- A robot's rear skin, 4 mm ABS, has a lift-off hatch. This part backs the level seams above and below it, left and right, so that the hatch lies flush.
- Skin outside: radius 800 mm to 203 mm along the skin from the middle, then 130 mm.
- The seams are 2 mm wide. The hatch's opening ends 315 mm along the skin from the middle.
- Beside the lower seam, the fixed skin has a butt joint 288 mm from the middle that needs support.
- A frame on the hatch fills the inside to 73 mm from the middle.
- Someone may lean on the hatch near one seam with 200 N.
- The hatch comes off without tools once unlocked.
- 1,200 a year.

The hatch needs a ledge to lie on, fixed to the skin round it. A strip of 4 mm ABS does this, cut flat and bent hot to the inside of the skin. ABS bonds to ABS.

The strip is 36 mm high. Of that, 24 mm are glued behind the fixed skin, 2 bridge the seam and 10 stand behind the hatch. A lean of 200 N acts about 7 mm from the glued part: 200 x 7 / (242 x 4²/6) = 2.2 N/mm², which is little for ABS.

Along the skin it runs from 88 to 330 mm. That leaves 15 mm to the hatch's frame, passes the opening's corner by 15 and the butt joint by 42, so the lower strips also tie that joint.

Top and bottom edges are alike. Turned over, the same piece fits the other side, and one form serves all four places.

CAD program (FreeCAD, mm):

```python
"""Hatch lap. The hatch lies on four of these."""

import math
import FreeCAD as App
import Part
from FreeCAD import Vector

WALL, BOND = 4, 0.1  # covers, and the glue line between them
GREY_Y = 298
GREY_PLAN = (-432, 800, 130, GREY_Y)
HATCH_S = 315
FLAP_S = 58


def corner_of(plan):
    """Centre x of a plan's corner arcs, and the angle in radians at which they leave the crown."""
    apex, crown, corner, half = plan
    turn = math.asin((half - corner) / (crown - corner))
    return apex - (-1 if apex < 0 else 1) * (crown - (crown - corner) * math.cos(turn)), turn


def knees(plan):
    """How far along the skin the corner begins and ends."""
    turn = corner_of(plan)[1]
    return plan[1] * turn, plan[1] * turn + plan[2] * (math.pi / 2 - turn)


def along(plan, s, inset=0.0):
    """The point s along the skin from the middle toward +y, and the outward normal there."""
    apex, crown, corner, half = plan
    way, side, (cx, turn), (s1, s2) = -1 if apex < 0 else 1, math.copysign(1, s), corner_of(plan), knees(plan)
    if abs(s) <= s1:
        angle, x, y, radius = abs(s) / crown, apex - way * crown, 0, crown
    else:
        angle, x, y, radius = min(turn + (abs(s) - s1) / corner, math.pi / 2), cx - way * max(abs(s) - s2, 0), half - corner, corner
    normal = (way * math.cos(angle), side * math.sin(angle))
    return (x + (radius - inset) * normal[0], side * y + (radius - inset) * normal[1]), normal


SIDES = (-1, 1)


def strip(plan, inset, thick, s0, s1, z0, z1):
    """A curved wall that follows a plan from s0 to s1, with square ends."""
    stops = [s0, *sorted(side * k for k in knees(plan) for side in SIDES if s0 < side * k < s1), s1]
    edges = []
    for depth, other, path in ((inset, inset + thick, stops), (inset + thick, inset, stops[::-1])):
        for a, b in zip(path, path[1:]):
            points = [Vector(*along(plan, s, depth)[0], z0) for s in (a, (a + b) / 2, b)]
            if abs(a + b) / 2 > knees(plan)[1]:
                edges.append(Part.LineSegment(points[0], points[2]).toShape())
            else:
                edges.append(Part.Arc(*points).toShape())
        ends = [Vector(*along(plan, path[-1], d)[0], z0) for d in (depth, other)]
        edges.append(Part.LineSegment(*ends).toShape())
    profile = Part.Face(Part.Wire(edges))
    return profile.extrude(Vector(0, 0, z1 - z0))


lap = strip(GREY_PLAN, WALL + BOND, WALL, FLAP_S + 30, HATCH_S + 15, -18, 18)

result = lap
Part.show(result)
```
